One loose handle works all the switches in a substation. Its socket is done; I need the arm that the operator pulls.

The arm starts on a flat on the socket's side, 20 mm long and 19 mm wide, 14 mm from the turning axis, and stands square to that axis. Turning takes up to 105 N·m, and the standard allows 250 N at the hand. Count the hand's middle as 45 mm in from the free end. The throw is 90°, done standing at an open door, sometimes with wet gloves. It stays in the house between uses. 300 a year, one for each house.

The hand force sets the length. For 250 N the hand's middle must be at least 105 / 250 = 0.42 m from the axis. A 470 mm bar puts it at 14 + 470 - 45 = 439 mm, which needs 239 N.

The bar is 20 mm round, about the size of the flat it is welded to. At the root, 239 N x 425 mm on a modulus of 785 mm³ gives 129 MPa, well within S355, which also welds readily.

Cut square, the welded end would cover the whole flat and leave no ledge for a fillet. It therefore has a chamfer of 5 mm x 45°, which is filled with weld all round. The welded ring, 20 mm outside and 10 mm inside, has a modulus of 736 mm³ and bears 138 MPa, still well within S355. The free end is turned to a 5 mm radius so that it doesn't dig into the palm. Zinc plating after welding covers the joint as well. No separate grip is fitted, so there is nothing to work loose.

The model, in build123d:

```python
"""Handle bar."""

from build123d import *

HANDLE_L = 470
HANDLE_D = 20
HANDLE_BEVEL = 5  # filled with weld, all round
WAY = {"X": Vector(1, 0, 0), "Y": Vector(0, 1, 0), "Z": Vector(0, 0, 1)}


def outline(corners):
    """A polygon; a third number rounds that corner."""
    if sum(a[0] * b[1] - a[1] * b[0] for a, b in zip(corners, corners[1:] + corners[:1])) < 0:
        corners = corners[::-1]
    with BuildSketch() as sketch:
        Polygon(*(c[:2] for c in corners), align=None)
        for u, v, r in (c for c in corners if len(c) == 3):
            fillet(sketch.vertices().sort_by_distance((u, v, 0))[0], r)
    return sketch.sketch


def turned(profile, axis="Z", at=(0, 0, 0), mode=Mode.ADD):
    """Revolves a profile of (radius, height) about an axis."""
    plane = Plane(at, (1, 0, 0), (0, -1, 0) if axis == "Z" else (0, 0, 1))
    revolve(plane * outline(profile), Axis(at, WAY[axis]), mode=mode)


with BuildPart() as bar:
    turned([(0, 0), (HANDLE_D / 2 - HANDLE_BEVEL, 0), (HANDLE_D / 2, HANDLE_BEVEL), (HANDLE_D / 2, HANDLE_L, 5), (0, HANDLE_L)])

result = bar.part
```
